A tracked mower's drive gearbox needs an upright support on the track beam. Take the output shaft's axis and the gearbox's mounting face as datum.

The gearbox has a round mounting face 132 mm across, a spigot 60 mm across and 6 mm long, and four M8 threads, 20 mm deep, on a 100 mm circle. The first thread lies 8 degrees rearward of straight up. The beam's flat top is 120 mm below the axis. Two 8 mm gussets stand on the outboard side, 67 mm ahead of the axis and 42 mm behind it; each has a 16 mm high tab, centred 26 mm above the beam.

Above the axis the track's inside runs round at 84 mm radius, and its guide teeth pass 12 mm outboard of the mounting face at their roots. They stand 30 mm inward from there, and taper to 19 mm outboard at their tips. At peak torque the track pulls with 1.2 kN, 45 mm outboard of that face. Mud and water are constant. Make 600 a year.

The support has to carry the gearbox square to the beam within 12 mm of depth, so I use a flat plate of 8 mm S235, laser-cut, welded to the beam and powder coated with the chassis.

Eight millimetres is deeper than the 6 mm spigot, and an M8 x 20 bolt still gets 12 mm of thread in the gearbox. It leaves 4 mm even to the roots of the guide teeth. The bolts' heads, 5.3 mm high, end 13.3 mm outboard and reach out to 57.5 mm radius, where the teeth are 18.2 mm outboard: nearly 5 mm clear. The pull, 41 mm from the plate's middle, bends the foot with 49 N m at most. Over its 158 mm width that is 29 MPa, even before the gussets help.

The head is a round of 68 mm radius, 16 mm inside the track. The foot reaches 90 mm forward, past the front gusset. Slots of 8.3 x 16.3 mm take the gussets' tabs and hold the plate in place for welding. The spigot hole is 60.4 mm, and the bolt holes are 9 mm.

The model, in build123d:

```python
"""Gearbox plate. The origin lies on the output shaft's axis, in the middle of the plate's thickness: the mounting face is 4 mm inboard of it. y points rearward and z up."""

from math import cos, radians, sin
from build123d import *

TAB_L, TAB_PLAY = 16, 0.3  # the gussets' tabs, and their play in the laser-cut slots that place the plate for welding
SPROCKET_Y, SPROCKET_Z = 212, 283
BEAM_TOP = 163
GEARBOX_PLATE_T = 8
GEARBOX_PILOT_D = 60
GEARBOX_BOLT_R = 50
GEARBOX_NOSE_R = 66
GEARBOX_LEAN = 37
GUSSET_YS = (145, 254)
GUSSET_TAB_Z = 26
LINK_T = 8
CLEARANCE = {3: 3.4, 4: 4.5, 5: 5.5, 6: 6.6, 8: 9, 10: 11, 12: 13.5}
GEARBOX_BOLTS = [(GEARBOX_BOLT_R * cos(radians(a + GEARBOX_LEAN)), GEARBOX_BOLT_R * sin(radians(a + GEARBOX_LEAN))) for a in (45, 135, 225, 315)]

foot = BEAM_TOP - SPROCKET_Z
with BuildPart() as plate:
    with BuildSketch(Plane.YZ):
        Circle(GEARBOX_NOSE_R + 2)
        Polygon((-GEARBOX_NOSE_R - 2, 0), (-90, foot), (GEARBOX_NOSE_R + 2, foot), (GEARBOX_NOSE_R + 2, 0), align=None)
        Circle(GEARBOX_PILOT_D / 2 + 0.2, mode=Mode.SUBTRACT)
        with Locations(*GEARBOX_BOLTS):
            Circle(CLEARANCE[8] / 2, mode=Mode.SUBTRACT)
        with Locations(*[(y - SPROCKET_Y, foot + GUSSET_TAB_Z) for y in GUSSET_YS]):
            Rectangle(LINK_T + TAB_PLAY, TAB_L + TAB_PLAY, mode=Mode.SUBTRACT)
    extrude(amount=GEARBOX_PLATE_T / 2, both=True)

result = plate.part
```
